In a 63 kg walking robot this part joins two hip drives; take the centre of the hip as origin, x outward along the pitch axis and z toward the upper drive. The upper drive's output face lies at z = 132.5 and looks at the origin, with a 50 mm pilot 1.5 long, six M5 screws and two 4.5 mm pins (on the y line, 4 proud) on a 40 mm circle, and a 20 x 8 mm cable plug comes through its middle to a junction screwed on at x = -30, y = ±30, z = 102.5; above z = 112 all must turn inside a 103 mm bore. The pitch drive's shoulder bears at x = -4, with a 122 mm nose 8 long, eight M5 screws on a 140 mm circle and fins 162 across behind, while beyond x = 5 the thigh sweeps a 93 mm radius; peaks are 152 N m about z and y and 200 N m about x, and 1,000 are needed a year. A fixture that zeroes the leg seats on two flat pads, 88 mm from the pitch axis and 42° up from the y line on either side, each with four 3.3 mm holes 3 deep, at x = -10 and -21 and 14 mm apart along the pad.

The part has to turn a corner: from a small flange above to a large ring whose axis is square to it. I mill it in one piece from 7075-T6, as a joint here would sit where the bending is greatest.

The ring is 8 mm thick, the length of the drive's nose, and 168 mm outside. Above it a bell narrows from 102 to 68 mm, so it turns inside the 103 mm bore. Its flanks run on down as ribs with 3 mm fillets. They keep 82.5 mm from the axis on the drive's side, 1.5 clear of the fins, and 96 mm on the thigh's side, 3 clear of its sweep.

The bell is open 52 mm wide on both sides, so the six screws go in from below. Four of their heads reach 21.6 mm from the middle, and the openings' 4.2 mm top corners begin at 21.8, so the heads sit flat. In openings 50 mm wide the corners would begin at 20.8 and lift the heads' edges by 0.07 mm. A 22 x 28 mm window in the middle web lets the plug out, and a flat at x = -30 takes the junction.

If the screws' friction gave nothing, each pin would carry 152 / 0.040 = 3.8 kN, or 211 MPa on its 4.5 x 4 mm seat. That is high, but 7075 bears it.

CAD program (CadQuery, mm):

```python
"""Hip ring. The yoke that hip 2 turns: a bell, open at both sides for its screws, whose flanks run on as ribs round the ring of the hip pitch drive and end in two pads."""

import math
import cadquery as cq

HIP_TILT, HIP_REACH = 42, 139  # hip 2 rises backward from the hip centre and meets hip 1 square
LEAD_IN = 0.4
FAR = 400


def polar(radius, angle):
    return radius * math.cos(math.radians(angle)), radius * math.sin(math.radians(angle))


def lobes(*circles):
    """The tangent outline round circles (u, v, r), anticlockwise; a negative r is a hollow bend."""
    normals = []
    for (u, v, r), (u2, v2, r2) in zip(circles, circles[1:] + circles[:1]):
        normals.append(math.atan2(v2 - v, u2 - u) - math.acos((r - r2) / math.hypot(u2 - u, v2 - v)))
    outline = cq.Workplane("YZ")
    for k, (u, v, r) in enumerate(circles):
        a, b = normals[k - 1], normals[k]
        sweep = (b - a) % math.tau if r > 0 else -((a - b) % math.tau)
        start, middle, end = ((u + r * math.cos(t), v + r * math.sin(t)) for t in (a, a + sweep / 2, b))
        outline = outline.lineTo(*start) if k else outline.moveTo(*start)
        outline = outline.threePointArc(middle, end)
    return outline.close()


def spun(*profile):
    """A solid of revolution about z from (diameter, z)."""
    return cq.Workplane("XZ").polyline([(d / 2, z) for d, z in profile]).close().revolve(360, (0, 0, 0), (0, 1, 0))


M5_CLEAR, M5_BORE = 5.5, 9
RECESS = 1.5
PIN_PROUD = 4
THIGH_PLATE, THIGH_NOSE = 8, 122  # thickness of the ring that holds the thigh's drive, and its pilot bore
THIGH_CIRCLE, THIGH_COUNT, THIGH_WELL = 140, 8, 5  # screws that hold the drive, and the depth of their counterbores
HIP_PILOT, HIP_EYE = 50, 22  # pilot recess on hip 2's output, and the hole that passes the next drive's plug
HIP_CIRCLE, HIP_COUNT, HIP_PIN = 40, 6, 4.5  # screws into hip 2's output, and the spring pins between them

HIP2_FACE = -6.5
NECK = 8  # thickness under the heads of hip 2's output screws
RING_HALF, RING_POCKET, RING_FILLET = 27, 26, 3  # the pocket's half width keeps its corners clear of the screws' heads
BELL_D, BELL_Z, BELL_FLAT = (68, 102), 98, -30  # at hip 2's output and at its mouth; its mouth; the flat that carries the junction
RING_PAD = (88, 14)  # a flat pad that looks up, and its twin behind: distance from the hip axis, half length
RING_RIBS = {-1: (82.5, 40), 1: (96, 80)}  # on the drive's side and the thigh's: the radius that the ribs keep from the hip axis, and the height at which they begin
JUNCTION_Z = 102.5

top, half, (reach, long) = HIP_REACH + HIP2_FACE + RECESS, THIGH_PLATE / 2, RING_PAD
face = top - RECESS
under = face - NECK


def tilted(u, v):
    c, s = polar(1, HIP_TILT)
    return u * c - v * s, u * s + v * c


near, far = tilted(reach + 9, long + 2), tilted(reach - 3, -long)
flank = ((*far, 3), (*near, -9), (BELL_D[1] / 2 + 0.5, BELL_Z - 0.5, 0.5))

ring = lobes((0, 0, 84), *flank, *((-u, v, r) for u, v, r in reversed(flank))).extrude(RING_HALF, both=True)
bell = (
    spun((0, BELL_Z), (BELL_D[1], BELL_Z), (BELL_D[1], BELL_Z + 12), (BELL_D[0], top), (0, top))
    .edges("%CIRCLE").edges(">>Z[1]").fillet(12)
)
part = ring.union(bell)
part = part.cut(cq.Workplane("YZ", origin=(BELL_FLAT, 0, FAR / 2)).rect(2 * FAR, FAR).extrude(-FAR))

for side, (radius, low) in RING_RIBS.items():
    below = cq.Workplane("YZ", origin=(side * half, 0, (low - FAR) / 2)).rect(2 * FAR, low + FAR).extrude(side * FAR)
    opening = (
        cq.Workplane("YZ", origin=(side * half, 0, under / 2))
        .rect(2 * RING_POCKET, under).extrude(side * FAR)
        .edges("|X").fillet(4.2)
    )
    disc = (
        cq.Workplane("YZ", origin=(side * half, 0, 0))
        .circle(radius).extrude(side * 2 * RING_HALF)
        .faces("<X" if side > 0 else ">X").edges().fillet(RING_FILLET)
    )
    part = part.cut(below).cut(opening).cut(disc)

# seats for the fixture that zeroes the leg
fixture_seat = spun((0, -4), (3.3, -3), (3.3, 1), (0, 1)).val()
seats = (
    cq.Workplane("XY", origin=(0, 0, reach))
    .pushPoints([(x, v) for x in (-21, -10) for v in (-7, 7)])
    .eachpoint(lambda at: fixture_seat.moved(at), True)
)
for way in (1, -1):
    part = part.cut(seats.rotate((0, 0, 0), (1, 0, 0), way * (90 - HIP_TILT)))

# the pilot bore and the screws that hold the thigh's drive
pilot_bore = spun(
    (0, -half), (THIGH_NOSE + 2 * LEAD_IN, -half), (THIGH_NOSE, LEAD_IN - half), (THIGH_NOSE, half), (0, half)
).rotate((0, 0, 0), (0, 1, 0), 90)
part = (
    part.cut(pilot_bore)
    .copyWorkplane(cq.Workplane("YZ", origin=(half, 0, 0)))
    .polarArray(THIGH_CIRCLE / 2, 180 / THIGH_COUNT, 360, THIGH_COUNT)
    .cboreHole(M5_CLEAR, M5_BORE, THIGH_WELL, THIGH_PLATE)
)

# the pilot recess, the screws, the pins and the cable hole on hip 2's output
recess = spun((0, top), (HIP_PILOT + 2 * LEAD_IN, top), (HIP_PILOT, top - LEAD_IN), (HIP_PILOT, face), (0, face))
part = (
    part.cut(recess)
    .copyWorkplane(cq.Workplane("XY", origin=(0, 0, face)))
    .polarArray(HIP_CIRCLE / 2, 0, 360, HIP_COUNT).hole(M5_CLEAR, NECK)
    .pushPoints([(0, 0)]).hole(HIP_EYE, NECK + 1)
    .pushPoints([(0, -HIP_CIRCLE / 2), (0, HIP_CIRCLE / 2)]).hole(HIP_PIN, PIN_PROUD + 1)
)

# the leg's cores and their plug come out here
part = part.cut(
    cq.Workplane("XY", origin=(0, 0, under - 14)).box(2 * half, 22, 28).edges("|X").fillet(4.2)
)

# M3 threads for the junction's screws
part = part.cut(
    cq.Workplane("YZ", origin=(BELL_FLAT, 0, 0))
    .pushPoints([(30, JUNCTION_Z), (-30, JUNCTION_Z)]).circle(3 / 2).extrude(7)
)

result = part
```
